Fanfold board climbs over a tall frame on its way into a machine. At each side of the frame, a horizontal member joins two uprights at the top and carries one end of a cross rod under the board's crest.

- The uprights are 50 wide, and their facing sides are 1,430 apart. The member is welded between them.
- The rod's end meets the member's inner face 560 behind the front upright, at mid-height. It has an M8 thread in its end and is bolted on from the outside, on site.
- If a web snags while the feed pulls, the rod's end presses down with up to 500 N.
- The member's top is level with the frame's, 2,490 above the floor.
- Indoor use; the yearly number is 120.

The uprights set the section: box tube 50 wide makes the sides flush. Even a snagged web loads it little. With 500 N at 560 from one end of a 1,430 span, the bending moment is 500 x 560 x 870 / 1,430 = 170 N m if the welds are taken as hinges. Box tube of 50 x 50 x 3 has a modulus of 7,790 mm³, so the stress is 22 MPa, against a yield of 235. It sags less than 1 mm.

The rod is bolted on from outside, but a screw through both walls would squash the tube. So the inner wall has a 9 mm hole and the outer wall a 16 mm one. The screw's head passes the outer wall and clamps the inner one. Both holes are at mid-height, where bending stress is lowest.

The tube is sawn square, drilled in a jig, welded and coated with the frame.

CAD program (build123d, mm):

```python
"""Top rail."""

from build123d import *

CLEAR = {3: 3.4, 4: 4.5, 5: 5.5, 6: 6.6, 8: 9, 10: 11, 12: 13.5}
ACCESS = {6: 12, 8: 16}  # holes through which a screw reaches the far wall of a tube
UPRIGHT = (50, 80, 3, 6)
TIE_TUBE = (50, 50, 3, 6)
UPRIGHT_Y = (2600, 3220, 4730)
ROD_Y = (UPRIGHT_Y[1], 3820)
WAY = {"X": (1, 0, 0), "Y": (0, 1, 0), "Z": (0, 0, 1)}
CUT = Mode.SUBTRACT


def across(axis, at):
    return {"X": Plane.YZ.offset(at), "Y": Plane.XZ.offset(-at), "Z": Plane.XY.offset(at)}[axis]


def prism(sketch, axis, lo, hi, mode=Mode.ADD):
    extrude(sketch.moved(across(axis, lo).location), hi - lo, dir=WAY[axis], mode=mode)


def rounds(axis, points, d, lo, hi, mode=Mode.ADD):
    with Locations(across(axis, (lo + hi) / 2)), Locations(*points):
        Cylinder(d / 2, abs(hi - lo), mode=mode)


def holes(axis, points, d, lo, hi):
    rounds(axis, points, d, lo, hi, CUT)


def box_tube(w, h, wall, r):
    with BuildSketch() as sketch:
        RectangleRounded(w, h, r)
        RectangleRounded(w - 2 * wall, h - 2 * wall, r - wall, mode=CUT)
    return sketch.sketch


def bolt_ways(points, d, half):
    """A screw clamps the tube's wall at -x, and is put in through the wall at +x."""
    holes("X", points, CLEAR[d], -half, 0)
    holes("X", points, ACCESS[d], 0, half)


BAY = [b - a - UPRIGHT[1] for a, b in zip(UPRIGHT_Y, UPRIGHT_Y[1:])]

with BuildPart() as part:
    prism(box_tube(*TIE_TUBE), "Y", 0, BAY[1])
    bolt_ways([(ROD_Y[1] - UPRIGHT_Y[1] - UPRIGHT[1] / 2, 0)], 8, TIE_TUBE[0])

result = part.part
```
